The screw jack in a crane's stabiliser leg pushes up against the closed top of its outer tube, and that top is the part wanted here, 120 a year. The tube is 60 mm square with 4 mm walls and 8 mm outer corner radii. Flat against its side toward the machine an 8 mm steel plate, wider than the tube, is already welded; it reaches 6 mm up past the tube's end. A thrust bearing with a flat face from 14 to 28 mm in diameter presses on the underside at the centre with up to 10 kN; the screw's 12 mm end passes through to a crank, whose 18 mm hub turns just above and keeps the screw from dropping when the foot hangs free. Rain and dirt fall on it.

All of the foot's 10 kN goes through this piece into the tube's walls, so it is a plate in bending. I take 8 mm S355, laser-cut to the tube's own 60 mm square with 8 mm corners, and weld it round the edge. On one side the machine's plate hides the seam, so there the weld runs along that plate's top edge, 2 mm below the cap's top. That step has room for only a 2 mm fillet, 1.4 mm in the throat, which is too small to count on between 8 mm plates: it just keeps the rain out. The two walls beside it can take the whole load. At 5 kN each, a seam welded 3 mm deep over 44 mm sees about 38 MPa.

Suppose it spans the 52 mm between two walls only, with the load spread over the bearing's 28 mm. The middle then sees 5 kN × (26 − 7 mm) = 95 N m. Less the hole, the section has 509 mm³, which gives 187 MPa. The wall away from the machine helps, so the true stress is lower.

The hole is drilled to 12.3. That clears the turning screw by 0.15 all round, lets little dirt down to the bearing, and leaves the bearing's whole face supported. The top stays flat for the crank's hub.

CAD program (build123d, mm):

```python
"""Leg cap."""

from build123d import *

UP = (0, 0, 1)
AHEAD = (1, 0, 0)
LEFT = (0, 1, 0)
STANDING = (Align.CENTER, Align.CENTER, Align.MIN)
THROUGH = 4000
PLATE = 8
TUBE = 60
TUBE_R = 8
SPINDLE_END = 12


def on(origin, z_dir=UP, x_dir=None):
    """The place at origin whose z points along z_dir."""
    return Location(Plane(origin, x_dir or (AHEAD if abs(Vector(z_dir).normalized().X) < 0.9 else LEFT), z_dir))


def rounds(d, places, way, length, mode=Mode.ADD):
    """A cylinder from each place along way."""
    with Locations(*[on(p, way) for p in places]):
        Cylinder(d / 2, length, align=STANDING, mode=mode)


def holes(d, places, way=UP, depth=None):
    """A hole from each place along way: depth deep, or right through."""
    rounds(d, [Vector(p) - Vector(way) * (0 if depth else THROUGH / 2) for p in places], way, depth or THROUGH, Mode.SUBTRACT)


size = TUBE
t = PLATE
hole = SPINDLE_END + 0.3

with BuildPart() as cap:
    with BuildSketch():
        RectangleRounded(size, size, TUBE_R)
    extrude(amount=t)
    holes(hole, [(0, 0)])

result = cap.part
```
